- Front cover of an outdoor cooler, round its fan outlet. 4,000 a year.
- Datum: cabinet axis, and height from its underside.
- Face: 546 out at height 490, crowned to a 4 m radius; corners of 85 radius; ends 1 mm short of each diagonal.
- To match its neighbours: ten louvre rows, 62.5 apart, the top one at 760, in grooves 12 deep.
- Foot: behind the tank rim, whose top is at 140 and outer face 531 out.
- Top: below 825; M5 screws 315 either side at 795, into lugs 498 out; lid ledges 215 either side at 818 for a catch.
- Ends: corner clips at 190.5, 440.5 and 753 hold them down; the clips' prongs, about 12 mm across, pass between the panels and snap into the posts behind.
- Fan ring: 615 diameter, centred at 448.
- Steel frame bearing 554 out, steel plate 506 out. Four 14 mm steel spacers between them, 286 either side of and above and below the fan centre, carry the bolt load.
- Sun, rain, 40 K temperature swings.

Nothing structural rests on this panel, so it is a 3.8 mm moulding in UV-stabilised PP, with all louvres formed along one pull.

A round land, 648 mm across, stands 8 mm proud of the crown and gives the steel frame a flat seat. The fan opening tapers from 628 to 626 mm and clears the ring by over 5 mm. It reaches down to height 134, below the rim line at 140, so no useful bridge could remain there; the foot is left open over 300 mm.

The spacers run through sleeves with at least 2.3 mm of play. They stand 404 mm from the fan centre, so a 40 K swing moves PP against steel by 404 x (0.00015 - 0.000012) x 40 = 2.2 mm, which just fits if the panel is centred on them.

The opening weakens the moulding, which may warp by about 7 mm when free. The sleeves fill the 48 mm between frame and plate, and these hold it flat. That needs checking on the first mouldings.

The neighbours have four 7 mm holes, 408 mm either side of the axis at heights 180.5 and 743, for the rods that hold their cooling pads. This panel has no pad and no rods, so the holes would only let in rain, and it is moulded without them.

The model, in FreeCAD:

```python
"""Front panel."""

import FreeCAD as App
import Part
from FreeCAD import Vector
from math import radians, sqrt, tan

HALF, CORNER_R = 546, 85
CORNER = HALF - CORNER_R
CROWN_R, CROWN_Z = 4000, 490
RIM_Z = 140
LID_Z = 825
FACE = Vector(0, -1, 0)  # levels on it are distances outward from the cabinet's middle
WALL, SEAM, PANEL_TOP = 3.8, 2, 822.5
ROWS, ROW_PITCH, TOP_ROW = 10, 62.5, 760
GROOVE_DEPTH, GROOVE_H, GROOVE_END_H, RAMP, RAMP_R = 12, 37, 14, (415, 445), 15
SLOT_HALF, SLOT_LIP, BAR_DROP, BAR_H, COLUMNS = 398, 2, 17, 3.5, 6
LINE_Z, LABEL, LABEL_Z, ENGRAVED, PRY_X = 799, (190, 36), 799, 1.2, 215
LOCK_X, LOCK_Z, LOCK_SEAT, LUG_FACE = 315, 795, 501.5, 498
LOCK_WELL, LOCK_HOLE, PRY_W = 14, 6.5, 30
KEEPER_AT, KEEPER_Z, CATCH_GRIP = 496, 818, 2  # a spring catch behind each pry notch holds the unscrewed panel
LAND, LAND_R, OPENING_R, FOOT_GAP = 554, 325, 314, 300  # the front panel's seat for the outlet frame
RIB_T, RIB_DEPTH, STANDOFF_ROWS = 2.2, 13, (1, 5, 9)
TONGUE_INSET, TONGUE_H, TONGUE_HALF = 5, 12, 480  # the foot drops behind the tank's rim, and ends short of the seams
ROW_TOPS = [TOP_ROW - row * ROW_PITCH for row in range(ROWS)]
CLIP_ZS = [ROW_TOPS[row] - GROOVE_END_H / 2 for row in (0, 5, 9)]
CLIP_H = 11
CLIP_WINDOW = 12
PAD_H = 620
PAD_Z = 150
PAD_FACE = 506
STEP_Z = 105
LID_TOP = 873
FAN_Z = 448
BOLT_AT = 286
SPACER_D = 14
SPACER_HOLE = SPACER_D + 5  # the front panel shrinks and grows round them


def slope(degrees):
    return tan(radians(degrees))


def sag(z):
    """How far the crowned side lies inside its widest line at this height."""
    return CROWN_R - sqrt(CROWN_R**2 - (z - CROWN_Z) ** 2)


def outline(corners, level, inset):
    """A wire round the corners (x, z, radius), counterclockwise, drawn in by the inset."""
    points = [Vector(x, -level, z) for x, z, r in corners]
    bends = []
    for k, here in enumerate(points):
        r = corners[k][2]
        a = (here - points[k - 1]).normalize()
        b = (points(k + 1) if callable(points) else points[(k + 1) % len(points)]) - here
        b.normalize()
        in_a, in_b = Vector(-a.z, 0, a.x), Vector(-b.z, 0, b.x)
        mitre = (in_a + in_b) * (1 / (1 + in_a.dot(in_b)))
        if r:
            turn = 1 if in_a.dot(b) > 0 else -1
            centre = here + mitre * (turn * r)
            reach = turn * r - inset
            middle = (in_a + in_b).normalize()
            bends.append([centre - way * reach for way in (in_a, middle, in_b)])
        else:
            bends.append([here + mitre * inset])
    edges = []
    for k, bend in enumerate(bends):
        edges.append(Part.LineSegment(bends[k - 1][-1], bend[0]).toShape())
        if len(bend) == 3:
            edges.append(Part.Arc(*bend).toShape())
    return Part.Wire(edges)


def drafted(corners, start, end, draft):
    """The outline, drawn from level start to level end, narrowing by the draft."""
    narrowing = abs(end - start) * slope(draft)
    return Part.makeLoft([outline(corners, start, 0), outline(corners, end, narrowing)], True, True)


def block(length, width, start, end, draft, at=(0, 0)):
    narrowing = abs(end - start) * slope(draft)
    (near, n1), (far, n2) = sorted([(start, 0), (end, narrowing)])
    x, z = at
    dx, dz = length / 2, width / 2
    return Part.makeWedge(
        x - dx + n2, -far, z - dz + n2, z - dz + n1, x - dx + n1,
        x + dx - n2, -near, z + dz - n2, z + dz - n1, x + dx - n1,
    )


def peg(d, start, end, draft, at=(0, 0)):
    height = abs(end - start)
    (near, r1), (far, r2) = sorted([(start, d / 2), (end, d / 2 - height * slope(draft))])
    return Part.makeCone(r1, r2, height, Vector(at[0], -near, at[1]), FACE)


def skin(inset, bottom=STEP_Z, top=LID_TOP):
    """All that lies behind the crowned front side and its two corners."""
    crown = lambda z: Vector(0, CROWN_R - HALF - sqrt((CROWN_R - inset) ** 2 - (z - CROWN_Z) ** 2), z)

    front = Part.Arc(crown(bottom), crown((bottom + top) / 2), crown(top)).toShape()
    back = Part.makePolygon([crown(top), Vector(0, -CORNER, top), Vector(0, -CORNER, bottom), crown(bottom)])
    section = Part.Face(Part.Wire([front] + back.Edges))

    side = section.translated(Vector(-CORNER, 0, 0)).extrude(Vector(2 * CORNER, 0, 0))
    corners = [
        section.translated(Vector(way * CORNER, 0, 0)).revolve(
            Vector(way * CORNER, -CORNER, 0), Vector(0, 0, way), 60
        )
        for way in (-1, 1)
    ]
    return side.fuse(corners).removeSplitter()


def band(bottom, top, end_top, inset):
    """One louvre band: low along the slots, rising by a ramp to its height at the corners."""
    right = [(HALF, bottom + inset, 0), (HALF, end_top - inset, 0)]
    if end_top > top:
        right += [(RAMP[1] + inset / 3, end_top - inset, RAMP_R), (RAMP[0] + inset / 3, top - inset, RAMP_R)]
    corners = right + [(-x, z, r) for x, z, r in reversed(right)]
    return drafted(corners, PAD_FACE - 16, HALF + 1, 1)


def relief(inset):
    """The panel's face with its grooves and foot, as a solid that lies behind it."""
    bottoms = [z - 1 for z in ROW_TOPS[1:]] + [RIM_Z - 0.3]
    bands = [band(bottom, z - GROOVE_H + 1, z - GROOVE_END_H + 1, inset) for bottom, z in zip(bottoms, ROW_TOPS)]
    bands.append(band(TOP_ROW - 1, PANEL_TOP + 0.5, PANEL_TOP + 0.5, inset))
    return (
        Part.makeCompound(bands)
        .common(skin(inset))
        .fuse(skin(GROOVE_DEPTH + inset, RIM_Z - inset, PANEL_TOP - 2 + 2 * inset))
        .fuse(skin(TONGUE_INSET + inset, RIM_Z - TONGUE_H - inset, RIM_Z + 5))
        .fuse(peg(2 * LAND_R - 1.2 * inset, PAD_FACE, LAND - inset, 1, (0, FAN_Z)))
    )


def between_seams():
    """The wedge of the cabinet that one panel fills."""
    tip, far = SEAM / sqrt(2), 2 * HALF
    corners = [Vector(0, -tip, 0), Vector(-far, -far - tip, 0), Vector(far, -far - tip, 0), Vector(0, -tip, 0)]
    return Part.Face(Part.makePolygon(corners)).extrude(Vector(0, 0, far))


LOCK_HOLES = [(way * LOCK_X, LOCK_Z) for way in (-1, 1)]
FRAME_BOLTS = [(x * BOLT_AT, FAN_Z + z * BOLT_AT) for x in (-1, 1) for z in (-1, 1)]


def fan_opening():
    """Round for the fan ring, and open at the foot"""
    return [peg(2 * OPENING_R, PAD_FACE - 1, LAND + 1, 1, (0, FAN_Z)),
            block(FOOT_GAP, 80, PAD_FACE - 1, LAND + 1, 1, at=(0, RIM_Z))]


def half_space(origin, normal):
    """All of the cabinet on the normal's side of a sloping plane."""
    space = Part.makeBox(2 * HALF, 2 * HALF, HALF, Vector(-HALF, -HALF, 0))
    space.Placement = App.Placement(origin, App.Rotation(Vector(0, 0, 1), normal))
    return space


def pry_notches():
    """Through each of them the mould forms the back of a catch and its 45 degree ramp, and a screwdriver lets it go."""
    ramp = half_space(Vector(0, 0.3 - KEEPER_AT, KEEPER_Z), Vector(0, -1, 1))
    return [block(PRY_W, 12, LAND, KEEPER_AT - 15, 0.5, at=(way * PRY_X, PANEL_TOP)).common(ramp) for way in (-1, 1)]


def catches():
    """Spring tongues with a 25 degree lead-in"""
    peak = KEEPER_Z + CATCH_GRIP
    lead_in = half_space(Vector(0, CATCH_GRIP + 1.3 - KEEPER_AT, peak), Vector(0, -slope(25), -1))
    root = HALF - sag(KEEPER_Z) - WALL / 2
    return [block(PRY_W - 6, 6.3, root, KEEPER_AT - 12, 0.5, at=(way * PRY_X, peak - 2.8)).common(lead_in) for way in (-1, 1)]


column, pad_mid = 2 * SLOT_HALF / COLUMNS, PAD_Z + PAD_H / 2

# a fence round the louvres reaches back to the steel plate
ribs = [block(RIB_T, PAD_H + 2, HALF, PAD_FACE, 0.5, at=(way * (SLOT_HALF + 2.2), pad_mid)) for way in (-1, 1)]
ribs += [block(2 * SLOT_HALF + 5, RIB_T, HALF, PAD_FACE, 0.5, at=(0, z)) for z in (PAD_Z - 0.75, PAD_Z + PAD_H + 0.9)]
ribs += [peg(LOCK_WELL + 6, LAND, LUG_FACE, 0.5, at) for at in LOCK_HOLES] + catches()
ribs += [peg(SPACER_HOLE + 6.5, HALF, PAD_FACE, 0.5, at) for at in FRAME_BOLTS]
behind_ribs = skin(GROOVE_DEPTH + RIB_DEPTH).cut(
    [block(2 * SLOT_HALF, 22, HALF, PAD_FACE - 1, 1, at=(0, ROW_TOPS[row] + 12.5)) for row in STANDOFF_ROWS]
)
# and a fin stiffens each thin bar
fins = [block(2 * SLOT_HALF + 4, RIB_T, HALF, PAD_FACE, 0.5, at=(0, top - BAR_DROP)) for top in ROW_TOPS[1:]]
grid = (
    Part.makeCompound(fins)
    .cut(peg(2 * LAND_R - 1, PAD_FACE, LAND, 0.5, (0, FAN_Z)))
    .cut(block(2 * BOLT_AT + 30, LID_Z, PAD_FACE, LAND, 0.5, at=(0, FAN_Z)))
    .cut(behind_ribs)
)
ribs += grid.Solids

# cored where the seat and the upper spacers' sleeves run into a band
cores = [block(240, 4, PAD_FACE, HALF - GROOVE_DEPTH - 2, 0.5, at=(0, TOP_ROW + 3.6))]
cores += [block(20, 4, PAD_FACE, HALF - sag(z) - WALL, 0.5, at=(x, z - 14.8)) for x, z in FRAME_BOLTS if z > FAN_Z]
hollow = relief(WALL).fuse(cores).cut(ribs)

label = [(x * LABEL[0] / 2, LABEL_Z + z * LABEL[1] / 2, 4) for x, z in ((1, -1), (1, 1), (-1, 1), (-1, -1))]
lines = [drafted(label, LAND, PAD_FACE, 0.5)]
for way in (-1, 1):
    start = LABEL[0] / 2 + 5
    lines += [block(HALF - start, 5, LAND, PAD_FACE - 16, 0.5, at=(way * (HALF + start) / 2, LINE_Z)),
              block(6, 14, LAND, PAD_FACE, 0.5, at=(way * (start + 2), LINE_Z - 5))]
engraving = lines[0].fuse(lines[1:]).cut(skin(ENGRAVED))

holes = [peg(LOCK_WELL, LAND, LOCK_SEAT, 0.5, at) for at in LOCK_HOLES] + pry_notches()
holes += [peg(LOCK_HOLE, LUG_FACE - 1, LOCK_SEAT + 1, 1, at) for at in LOCK_HOLES]
holes += [block(60, 20, PAD_FACE - 16, LAND, 0.5, at=(way * (TONGUE_HALF + 30), RIM_Z - 10.5)) for way in (-1, 1)]
for z in CLIP_ZS:  # notches for the prongs of the corner clips
    edge = CORNER + (CORNER_R - GROOVE_DEPTH - sag(z) - CLIP_WINDOW / 2 - WALL - 2.5) / sqrt(2)
    holes += [block(40, CLIP_H + 1.5, PAD_FACE - 16, LAND, 1, at=(way * (edge + 20), z)) for way in (-1, 1)]
holes += [peg(SPACER_HOLE + 0.5, PAD_FACE - 1, LAND + 1, 0.5, at) for at in FRAME_BOLTS]
holes += fan_opening()

depth = LAND - PAD_FACE
slots = []
for top in ROW_TOPS:
    spans = [(top - GROOVE_H + SLOT_LIP, top - BAR_DROP - BAR_H / 2)]
    spans += [(top - BAR_DROP + BAR_H / 2, top - SLOT_LIP)] if top < TOP_ROW else []
    for z0, z1 in spans:
        for k in range(COLUMNS):
            corner = Vector((k - COLUMNS / 2) * column + WALL / 2, -LAND, z0)
            slots.append(Part.makeBox(column - WALL, depth, z1 - z0, corner))
middle_w = 2 * BOLT_AT + 34
slots = (
    Part.makeCompound(slots)
    .cut(Part.makeBox(middle_w, depth, LID_Z, Vector(-middle_w / 2, -LAND, FAN_Z - LID_Z / 2)))
    .cut(Part.makeCylinder(LAND_R + 2, depth, Vector(0, -PAD_FACE, FAN_Z), FACE))
)

result = (
    relief(0)
    .fuse([peg(SPACER_HOLE + 6, PAD_FACE, LAND, 0.5, at) for at in FRAME_BOLTS])
    .common(between_seams())
    .cut(engraving.Solids + holes)
    .cut(hollow)
    .removeSplitter()
    .cut(slots)
)
Part.show(result)
```
